When our vehicle docks, a spring brush on each side slides along a metal contact and charges the battery at 40 A. Design the contact.

Zero is the outer face of a plastic insulator block, with outward positive. The contact sits in a pocket 8.5 deep, whose outline will follow your part. The floor behind is 5.5 thick, with a 17 mm hole in the middle and two holes for countersunk M4 screws at 19 on either side, along the direction of travel. A 2 mm metal shroud lies on the insulator, with a window 62 long and 30 high; keep 2 mm or more from its edge. The brush needs the contact at least 2 proud of the shroud. A moving cover passes at 6.

A 25 mm² cable with an M6 lug connects from behind. Dry air, several dockings a day. 800 a year.

Copper, milled from bar and nickel-plated, carries 40 A without noticeable heating and keeps a clean face under the brush.

The height is pinned between shroud and cover: a body 13 thick in the 8.5 pocket stands at 4.5, which is 2.5 proud of the shroud and 1.5 short of the cover. In plan it is 56 by 24 with 4 mm corners, so 3 mm of air stays all round in the window. The front edges carry a 2.5 mm chamfer, and the brush climbs a ramp at either end rather than a step.

At the back, a 16 mm stub in one piece with the body passes through the floor and stands 1 mm beyond it. The cable lug is bolted against this copper with an M6 screw. Clamped through the plastic instead, the joint would loosen as the plastic creeps. Two M4 threads, 8 deep, hold the contact in its pocket.

The model, in CadQuery:

```python
"""Charging contact. z = 0 is the pocket's floor, 8.5 behind the insulator's outer face; +z is outward, and x runs along the direction of travel."""

import cadquery as cq


def both(x, y):
    return [(x, y), (-x, y)]


CONTACT = (56, 24, 13)
CONTACT_RAMP = 2.5
CONTACT_SCREWS = both(19, 0)
TERMINAL_D = 16
TERMINAL_H = 6.5

contact = (
    cq.Workplane("XY")
    .rect(CONTACT[0], CONTACT[1])
    .extrude(CONTACT[2])
    .edges("|Z")
    .fillet(4)
    .faces(">Z")
    .chamfer(CONTACT_RAMP)
    .faces("<Z")
    .workplane()
    .circle(TERMINAL_D / 2)
    .extrude(TERMINAL_H)
    .faces("<Z")
    .workplane()
    .hole(6, 12)
    .faces("<Z")
    .workplane(offset=-TERMINAL_H)
    .pushPoints(CONTACT_SCREWS)
    .hole(4, 8)
)

result = contact
```
